- Backbone of a trailer dolly. It carries a hitch post that the user can move along it.
- Datum: the nose face, welded to a bracket on the axle, whose axis is 24 mm further forward.
- The post's saddle is 92 mm long and 51.5 mm wide inside. It rests on the rail's top and is held by two 12 mm cross pins, 54 mm apart and 25 mm below the top.
- At least three post positions over at least 70 mm.
- A 38 mm square riser, leaning back 30°, is welded on top with its axis at 243 mm. Rainwater from inside it must get out.
- A plate 47 mm square and 3 mm thick is welded over the tail.
- A caster wheel sweeps to within 286 mm of the datum.
- Worst load: 3.56 kN at the rearmost post position, with supports at the axle and up to 532 mm behind it. It must take 1.5 times that.
- 4,000 a year.

The saddle wants a straight bar with flat sides, so this is 50 × 50 × 3 square tube, which leaves the saddle 1.5 mm of play before coating.

Six 13 mm cross holes at 27 mm pitch start 38 mm from the nose. The saddle's pins span two pitches, so six holes give four positions over 81 mm. The holes lie at mid-height, where bending hardly stresses the walls, and 14 mm of metal stays between them.

With the post 170 mm behind the axle, the moment is 3,560 × 170 × 362 / 532 = 412 Nm. That makes 53 MPa, or 80 MPa at the proof load, well inside S355.

The tube is 268 mm long: enough to pass the riser's foot by 3 mm and still stop 18 mm short of the caster's sweep, or 15 mm with the end plate on. A 6 mm hole through top and floor, on the riser's axis, drains both tubes. The rail is sawn, drilled, welded and powder-coated.

CAD program (FreeCAD, mm):

```python
"""Rail."""

import FreeCAD as App
import Part
from FreeCAD import Vector

FRAME_TUBE = (38, 38, 2.5)
RAIL_TUBE = (50, 50, 3)
FRAME = FRAME_TUBE[0]
PLATE_T, DRAIN_D = 5, 6  # every tube that takes in rain has a drain
RAIL_Y = FRAME / 2 + PLATE_T
RAIL_L = 268
RAIL_HOLES, RAIL_PITCH, FIRST_HOLE_Y = 6, 27, 62
RISER_Y = 267
SADDLE_PIN = dict(d=12, tip=48, straight=79, radius=20, angle=50, leg=16, hole=3, hole_turn=0)
PIN_PLAY = 1


def rounded_bar(width, depth, length, corner):
    """Bar along z with rounded corners."""
    bar = Part.makeBox(width, depth, length, Vector(-width / 2, -depth / 2, 0))
    upright = [e for e in bar.Edges if e.BoundBox.ZLength > length / 2]
    return bar.makeFillet(corner, upright)


def tube(section, length):
    """Welded steel tube along z."""
    width, depth, wall = section
    corner = 2 * wall
    outer = rounded_bar(width, depth, length, corner)
    inner = rounded_bar(width - 2 * wall, depth - 2 * wall, length, corner - wall)
    return outer.cut(inner)


RAIL_HOLES_AT = [FIRST_HOLE_Y - RAIL_Y + k * RAIL_PITCH for k in range(RAIL_HOLES)]

pin_holes = [
    Part.makeCylinder(
        (SADDLE_PIN["d"] + PIN_PLAY) / 2,
        2 * RAIL_TUBE[0],
        Vector(-RAIL_TUBE[0], 0, z),
        Vector(1, 0, 0),
    )
    for z in RAIL_HOLES_AT
]
# drains riser and rail
drain = Part.makeCylinder(
    DRAIN_D / 2,
    2 * RAIL_TUBE[1],
    Vector(0, -RAIL_TUBE[1], RISER_Y - RAIL_Y),
    Vector(0, 1, 0),
)
rail = tube(RAIL_TUBE, RAIL_L).cut(pin_holes).cut(drain)

result = rail
Part.show(result)
```
